Reagent is poured into a titration vessel through a ground socket 18.8 mm across at the mouth, tapering 1:10 over 17 mm, with a lip 28 mm across. Between fillings the socket must be shut tight against moisture by a part that a gloved hand can pull out with 5 to 10 N. A neighbouring electrode's head, 38 mm across, has its axis 35.2 mm from this one. The part meets iodine and methanol vapour inside, and is rinsed and dried at 60 °C with the rest of the cell. The yearly number is 1,500.

A ground glass cone seals against ground glass with only a film of grease, and borosilicate stands both the reagent and the oven. The piece is worked on a glass lathe, annealed and ground.

The cone runs the socket's full 17 mm and is ground to 2 mm above the mouth, so that it always wedges before the head can touch the lip. Its lower end is closed by a 2 mm floor, which makes the seal. I keep it hollow and open at the top: walls of about 2 mm cool evenly, where a solid plug would be slow to anneal.

The neighbour leaves 35.2 - 19 = 16.2 mm of radius. The head is 29 mm across, so 1.7 mm stays free, and its rim is 4.5 mm thick. It stands about 3 mm clear of the lip and slightly beyond it, so fingertips can get underneath.

CAD program (build123d, mm):

```python
"""Filling stopper."""

from build123d import *

GLASS = 2
NS19 = (18.8, 17)


def rounded(points):
    """A face through (u, v) or (u, v, corner radius) points."""
    with BuildSketch() as face:
        Polygon(*[p[:2] for p in points], align=None)
        for u, v, radius in (p for p in points if len(p) == 3):
            fillet(face.vertices().sort_by_distance((u, v, 0))[0], radius)
    return face.sketch


def turned(profile):
    """The solid between a profile of (r, z) points and the z axis."""
    ends = [[(0, p[1])] if p[0] else [] for p in (profile[0], profile[-1])]
    with BuildPart() as solid:
        with BuildSketch(Plane.XZ):
            add(rounded(ends[0] + profile + ends[1]))
        revolve(axis=Axis.Z)
    return solid.part


def taper(joint, z):
    """Radius of a ground joint at z above its mouth."""
    return (joint[0] + z / 10) / 2


def filling_stopper_glass(stock=0):
    length, head = NS19[1], 14.5
    outer = [(0, -length), (taper(NS19, -length) + stock, -length), (taper(NS19, 2) + stock, 2), (head, 3, 1.5), (head, 7.5, 2), (0, 7.5)]
    return outer, [(0, GLASS - length), (taper(NS19, -length) - GLASS, GLASS - length, 1.5), (taper(NS19, 4) - GLASS, 4.2, 1.5), (head - 3, 5, 1), (head - 3, 8.5)], []


def glassware(outer, inner, arms):
    with BuildPart() as glass:
        add(turned(outer))
        for place, wall, _ in arms:
            add(place * turned(wall))
        add(turned(inner), mode=Mode.SUBTRACT)
        for place, _, bore in arms:
            add(place * turned(bore), mode=Mode.SUBTRACT)
    return glass.part


result = glassware(*filling_stopper_glass())
```
